- Left-hand petrol tank of a drone, for at least 2.1 litres.
- Datum: top of the lower deck, at the rear edge of the upper deck's opening, on the aircraft's centre line; x forward, y left, in mm.
- The upper deck lies at z = 48 to 50.5. Its opening spans x = 0 to 258 from y = 38 and is open at the side, y = 153. The tank slides in from there.
- Foam on an inner wall ends at y = 41.
- Rubber on the opening's front and rear edges stands 1.5 mm into it, from y = 48 to 112.
- Pillars, 7 mm across, stand between the decks at x = −5 and 263, y = 146.
- An engine mount begins at x = −50; a cover's rim is at z = 99.
- Filler neck: 29 mm spigot, welded in at (11, 117) on top.
- Push-in fittings for 14 mm holes: breather on top, hose outlet at the rear.
- An elastic cord holds it down. 60 a year.

Volume in an awkward space calls for a hollow moulding without seams. Rotomoulding in HDPE gives that with a cheap mould, which 60 a year can carry, and HDPE can be welded to the filler neck.

The tank stands on the lower deck and fills the opening, 112 mm wide and 96 mm high. Above the upper deck it steps back 20 mm behind the opening's edge. That gains volume, gives a flat rear face for the outlet, and leaves 30 mm for the hose. Below the deck both ends slope in, clear of the pillars.

Between the rubbers the opening is 258 − 2 × 1.5 = 255 mm long, and the tank is 254 mm long there. Rotomoulding holds a length to about 1%, here 2.5 mm, so a tank may come out at 256.5 mm and jam. As drawn it is too long: its front must move back by 2 mm. Then the longest, 252 + 2.5 = 254.5 mm, slides in, and only about 0.02 litres are lost.

The wall is 3 mm. Inside, about 222 cm² × 10.6 cm gives 2.35 litres. The long edges are rounded by 7 mm so that the powder flows and covers them.

Three holes are opened after moulding: 29 mm for the neck and two of 14 mm for the fittings. The breather sits on top, above the fuel, and the outlet is high in the rear face, so a hose inside must reach the floor.

The model, in CadQuery:

```python
"""Tank left. x = 0 lies 121 mm ahead of the brief's datum, and z = 0 is the ground, 384 mm below it; y is the same."""

import cadquery as cq

ARM_Z = 408  # the middle between the decks, above the ground
DECK_GAP = 48
DECK_Y = 153
LOWER_Z = ARM_Z - DECK_GAP / 2
TANK_Y, TANK_WALL, TANK_EDGE, TANK_TOP = (41, DECK_Y), 3, 7, 480
TANK_SIDE = [(-141, TANK_TOP, 9), (-141, 441, 9), (-119, 437, 4), (-113, 394, 14), (-92, LOWER_Z, 20), (96, LOWER_Z, 30), (122, 391, 18), (135, 425, 60), (135, TANK_TOP, 27)]  # x, z, radius
NECK = (-110, 117)
NECK_HOLE = 29
OUTLET = (58, 461)
TANK_PORT = (-15, 62)
FITTING_D = 14


def rounded(corners):
    """A closed wire through corners (x, y, radius)."""
    outline = cq.Wire.makePolygon([cq.Vector(x, y, 0) for x, y, _ in corners], close=True)
    face = cq.Face.makeFromWires(outline)
    for x, y, r in corners:
        point = cq.Vector(x, y, 0)
        corner = min(face.Vertices(), key=lambda v: (v.Center() - point).Length)
        face = face.fillet2D(r, [corner])
    return face.outerWire()


def tank_body(inset=0.0):
    side = rounded(TANK_SIDE)
    if inset:
        side = side.offset2D(-inset)[0]
    return (
        cq.Workplane("XZ", origin=(0, TANK_Y[1] - inset, 0))
        .placeSketch(cq.Sketch().face(side))
        .extrude(TANK_Y[1] - TANK_Y[0] - 2 * inset)
        .faces("<Y or >Y")
        .edges()
        .fillet(TANK_EDGE - inset)
    )


tank = tank_body().cut(tank_body(TANK_WALL))
top = cq.Workplane("XY", origin=(0, 0, TANK_TOP))
end = cq.Workplane("YZ", origin=(TANK_SIDE[0][0], 0, 0))

result = (
    tank
    .cut(top.pushPoints([NECK]).circle(NECK_HOLE / 2).extrude(-2 * TANK_WALL))
    .cut(end.pushPoints([OUTLET]).circle(FITTING_D / 2).extrude(2 * TANK_WALL))
    .cut(top.pushPoints([TANK_PORT]).circle(FITTING_D / 2).extrude(-2 * TANK_WALL))
)
```
